Two arms carry a row of spray guns ahead of a lift carriage, each through a narrow slot in the casing. One design serves left and right: 240 a year.

Distances are forward from the rearmost thread in the carriage's side, and up or down from its height.
- M8 threads or screw places in the side: at 0, and at 198 and 219 mm, each 32 mm up and down.
- Roller pins end in 23 mm washers that stand out 12 mm. They are centred 8 and 152 mm forward, 52 mm down.
- The slot, 29 mm wide, is 259 mm forward. Its middle is 2.5 mm outside the carriage's side.
- A plastic shoe with a slot of 5.3 x 144 mm slides on from the rear, and takes two M3 screws at 250 mm, 45 mm up and down.
- The gun plate's rear face is at 406.5 mm, with holes 36 mm outboard, 35 mm up and down.
- In a brake stop the guns load one arm with about 480 N m, nose down. The joint must not slip and must conduct to earth.

The load acts in the vertical plane and the slot is narrow, so the arm is a plate on edge: 5 mm S235, 140 mm high, laser cut and bent once outward for the gun plate. At the front screw holes 480 N m gives about 32 MPa.

Slip decides the rear half. An M8 screw at 25 N m presses 25 / (0.2 x 0.008) = 15.6 kN and holds 2.3 kN at a friction of 0.15. The four front screws, 34 mm from their middle, hold only 316 N m. A tail to the fifth screw, 208 mm further back, adds 488 N m.

The tail tapers from 70 to 28 mm. It passes above the roller washers, and its stress stays below 110 MPa even when the fifth screw is about to slip. It also lets the shoe slide on from the rear, which the bent front would stop.

The outline is symmetrical about its mid-height, so turned over it is the other arm. The face on the carriage stays bare for the earth path.

The model, in CadQuery:

```python
"""Arm. The right arm; the left one is the same piece turned over. Its tail reaches the back of the carriage side and keeps the guns level in a brake stop.

The face on the carriage is left bare, and its five screws are tightened to 25 N m.

That face is x = 0, and x runs outward. y runs forward, with the rearmost thread at y = 90, and z runs up from that thread's height."""

import math
import cadquery as cq

CLEAR = {3: 3.4, 4: 4.5, 5: 5.5, 6: 6.6, 8: 9, 10: 11, 12: 13.5, 16: 17.5}
BASE_TOP = 270
DECK_T = 4
DECK_TOP = BASE_TOP + DECK_T
COLUMN_TOP = 2490
FOOT_T = 12
HEAD_T = 10
BUFFER_H = 40
FOOT_TOP, HEAD_LOW = DECK_TOP + FOOT_T, COLUMN_TOP - HEAD_T
BELT_PITCH = 8
BELT_BACK = 1.55
PULLEY_TEETH = 54
DRIVE_Y = 225
PULLEY_R = PULLEY_TEETH * BELT_PITCH / (2 * math.pi)
STROKE = 1500
OVERRUN = 105
CARRIAGE_INSIDE = 108
CARRIAGE_T = 10
BRIDGE_T = 15
BRIDGE_SCREWS = (-110, -46, 46, 110)
ARM_SCREW_Y = 309
CARRIAGE_X = CARRIAGE_INSIDE / 2 + CARRIAGE_T
CARRIAGE_HALF = (HEAD_LOW - FOOT_TOP - 2 * BUFFER_H - STROKE - 2 * OVERRUN) / 2
CARRIAGE_Z = FOOT_TOP + BUFFER_H + OVERRUN + CARRIAGE_HALF
BRIDGE_Y = round(DRIVE_Y + PULLEY_R + BELT_BACK, 1)
BRIDGE_SCREW_Y = BRIDGE_Y - BRIDGE_T / 2
GUN_PLATE_W, GUN_PLATE_H, GUN_PLATE_T, GUN_PLATE_SCREWS = 250, 140, 8, (100, 35)
ARM_T, ARM_REAR = 5, 274
TAIL_ROOT, TAIL_TIP, TAIL_SCREW_Y = 70, 28, 90
SHOE_SCREWS = [(340, z) for z in (-45, 45)]  # ahead of where the lips of the slot's seal ride on the shoe
BAR_Y = 530
BAR_Z = 555
BAR_CLAMP_T = 25
BAR_CLAMP_GAP = 1
GUN_PLATE_Y = BAR_Y - BAR_CLAMP_GAP / 2 - BAR_CLAMP_T - GUN_PLATE_T
ARM_SCREWS = [*[(ARM_SCREW_Y, z) for z in BRIDGE_SCREWS[:2]], (TAIL_SCREW_Y, BAR_Z - CARRIAGE_Z)]  # z from the carriage's middle
SIDES = (-1, 1)

out, end = GUN_PLATE_W / 2 - CARRIAGE_X, TAIL_SCREW_Y - TAIL_TIP / 2
upper = [(GUN_PLATE_Y, GUN_PLATE_H / 2), (ARM_REAR, GUN_PLATE_H / 2), (ARM_REAR, TAIL_ROOT / 2), (end, TAIL_TIP / 2)]
screws = [*ARM_SCREWS, *[(BRIDGE_SCREW_Y, z) for z in BRIDGE_SCREWS[:2]]]

side = (
    cq.Workplane("YZ")
    .polyline([*upper, *[(y, -z) for y, z in reversed(upper)]])
    .close()
    .extrude(out)
    .edges("|X and (not >Y)")
    .fillet(ARM_T)
)
arm = (
    cq.Workplane("XY")
    .polyline([
        (out, GUN_PLATE_Y),
        (0, GUN_PLATE_Y),
        (0, end),
        (ARM_T, end),
        (ARM_T, GUN_PLATE_Y - ARM_T),
        (out, GUN_PLATE_Y - ARM_T),
    ])
    .close()
    .extrude(GUN_PLATE_H / 2, both=True)
    .edges(cq.selectors.NearestToPointSelector((ARM_T, GUN_PLATE_Y - ARM_T, 0)))
    .fillet(ARM_T)
    .edges("|Z and <X and >Y")
    .fillet(2 * ARM_T)
    .intersect(side)
)
arm = arm.cut(
    cq.Workplane("YZ")
    .pushPoints([(y, CARRIAGE_Z + z - BAR_Z) for y, z in screws])
    .circle(CLEAR[8] / 2)
    .extrude(ARM_T)
)
arm = arm.cut(
    cq.Workplane("XZ", origin=(0, GUN_PLATE_Y, 0))
    .pushPoints([(GUN_PLATE_SCREWS[0] - CARRIAGE_X, s * GUN_PLATE_SCREWS[1]) for s in SIDES])
    .circle(CLEAR[8] / 2)
    .extrude(ARM_T)
)
arm = arm.cut(cq.Workplane("YZ").pushPoints(SHOE_SCREWS).circle(3 / 2).extrude(ARM_T))

result = arm
```
